We need the lower deck of a small ducted quadcopter's frame, 2,000 a year. Take the point midway between the four motors as datum, x right and y forward.

- Eight pillars of 5.6 mm diameter, tapped M3, stand on it or on the arms that lie on it: at (±10, 74.5), (±11, ±31.1) and (±7.8, -74.5).
- Main boards sit at the centre, on 20 × 20 mm M2 or 30.5 × 30.5 mm M3 patterns. A receiver board sits at y -52.5, on 20 × 20 mm M2.
- Two upright camera plates, 1.5 mm thick with tabs 6.5 mm long, engage it at (±10.75, 63).
- Keep 45 mm away from the motor axes at (±58.5, ±46.5), where ducts stand.

In a crash a middle pillar's screw pulls on it with about 120 N. Mass matters more than anything but that.

Most of this plate only joins points, so it should be light: 2 mm phenolic laminate, drilled and routed, at about half the density of aluminium. The screw head, 5.7 mm over a 3.2 mm hole, bears on 17.5 mm², so 120 N gives 7 MPa. Bending round the middle holes still needs a crash test.

The outline follows the ducts: 26 mm wide beside them and nearly 40 mm at the shoulders, which carry the 30.5 mm board pattern with 3 mm of edge outside its holes. At the tail the deck narrows, and the receiver's rear holes would keep only 1 mm of edge. Round lugs of 3.2 mm radius bring that to 2.1 mm.

Windows take out material between the holes, with corners of at least 1.1 mm radius for a 2 mm cutter. The camera plates' slots are 7.3 × 1.7 mm with round ends, in which the tabs' corners wedge. A 0.3 mm chamfer breaks the outline on both faces.

CAD program (build123d, mm):

```python
"""Bottom plate."""

from math import radians, tan
from build123d import *

MOTOR_X, MOTOR_Y = 58.5, 46.5
SWEEP = 18  # of each arm, from the crosswise direction
DECK_T = 2
CHEEK_T = 1.5
DECK_END = 78  # half of the decks' length
DECK_CHAMFER = 0.3  # round the outline, on both faces
M3_CLEAR, M2_CLEAR = 3.2, 2.2
NOSE_X, TAIL_X, END_Y = 10, 7.8, 74.5
MID_X = 11
MID_Y = MOTOR_Y - (MOTOR_X - MID_X) * tan(radians(SWEEP))  # on the arms' centre lines
EAR_BLEND = 2
CAMERA_W = 20  # clear width for the DJI FPV camera
CHEEK_Y = 63
CHEEK_X = (CAMERA_W + CHEEK_T) / 2
SLOT_L, SLOT_W = 7.3, 1.7
SMALL_STACK, LARGE_STACK, LARGE_STACK_HOLE = 20, 30.5, 3.1  # the middle stack
REAR_STACK_Y, REAR_STACK_LUG_R = -52.5, 3.2
BOTTOM_OUTLINE = [(5.5, 75.5, 3), (8.5, DECK_END, 3), (13.1, DECK_END, 2.8), (13.1, 35, 40), (19.8, 22.5, 3), (19.8, 11.5, 2), (16, 8, 2),
                  (16, -8, 2), (19.8, -11.5, 2), (19.8, -22.5, 3), (14, -34, 40), (11, -DECK_END, 3), (5.5, -DECK_END, 3), (2, -74, 3)]
BOTTOM_MID_WINDOW = [(2, 1.8, 1.1), (4.4, 1.8, 1.1), (8.6, 21, 1.3), (2, 18.8, 1.2)]
BOTTOM_END_WINDOWS = [[(2, 57.5, 1.2), (6.5, 55.5, 1.2), (6.5, 71, 1.2), (2, 69.5, 1.2)],
                      [(2, 37.5, 1.2), (6.5, 38.5, 1.2), (6.5, 52, 1.2), (2, 53.5, 1.2)],
                      [(2, -37.3, 1.2), (2, -48.3, 1.2), (7.6, -52.5, 1.2), (7.6, -47, 2), (5, -44.3, 3), (4.8, -37.3, 1.2)],
                      [(2, -52.5, 1.2), (2, -69, 1.2), (6, -70.8, 1.5), (6.3, -56, 1.2)]]
SIDES = (1, -1)
QUARTERS = [(1, 1), (-1, 1), (-1, -1), (1, -1)]  # front right, front left, rear left, rear right
END_PILLARS = [(s * NOSE_X, END_Y) for s in SIDES] + [(s * TAIL_X, -END_Y) for s in SIDES]
MID_PILLARS = [(sx * MID_X, sy * MID_Y) for sx, sy in QUARTERS]


def flipped(corners, sx=1, sy=1):
    """The same corners in another quarter, still running the same way round."""
    return [(sx * x, sy * y, r) for x, y, r in corners][:: sx * sy]


def whole(half):
    """A symmetric outline from its right half."""
    return half[::-1] + flipped(half, -1)[::-1]


def rounded(corners):
    """A polygon with a radius of its own at each corner."""
    with BuildSketch(mode=Mode.PRIVATE) as shape:
        Polygon(*[(x, y) for x, y, _ in corners], align=None)
        for x, y, r in corners:
            fillet(shape.vertices().sort_by_distance((x, y, 0))[0], r)
    return shape.sketch


def pairs(windows):
    """Each window on the right and on the left."""
    return [flipped(window, s) for window in windows for s in SIDES]


lugs = [(s * SMALL_STACK / 2, REAR_STACK_Y - SMALL_STACK / 2) for s in SIDES]
with BuildPart() as plate:
    with BuildSketch() as outline:
        add(rounded(whole(BOTTOM_OUTLINE)))
        with Locations(lugs):
            Circle(REAR_STACK_LUG_R)
        fillet([v for lug in lugs for v in outline.vertices().sort_by_distance((*lug, 0))[:3] if abs(v.Y - lug[1]) > 1], EAR_BLEND)
    extrude(amount=DECK_T)
    chamfer(plate.edges().filter_by(Plane.XY), DECK_CHAMFER)
    for window in [flipped(BOTTOM_MID_WINDOW, *q) for q in QUARTERS] + pairs(BOTTOM_END_WINDOWS):
        extrude(rounded(window), DECK_T, mode=Mode.SUBTRACT)
    with BuildSketch():
        with Locations([(s * CHEEK_X, CHEEK_Y) for s in SIDES]):
            SlotOverall(SLOT_L, SLOT_W, rotation=90)
    extrude(amount=DECK_T, mode=Mode.SUBTRACT)
    with Locations(END_PILLARS + MID_PILLARS):
        Hole(M3_CLEAR / 2)
    with GridLocations(LARGE_STACK, LARGE_STACK, 2, 2):
        Hole(LARGE_STACK_HOLE / 2)
    with Locations((0, 0), (0, REAR_STACK_Y)), GridLocations(SMALL_STACK, SMALL_STACK, 2, 2):
        Hole(M2_CLEAR / 2)

result = plate.part
```
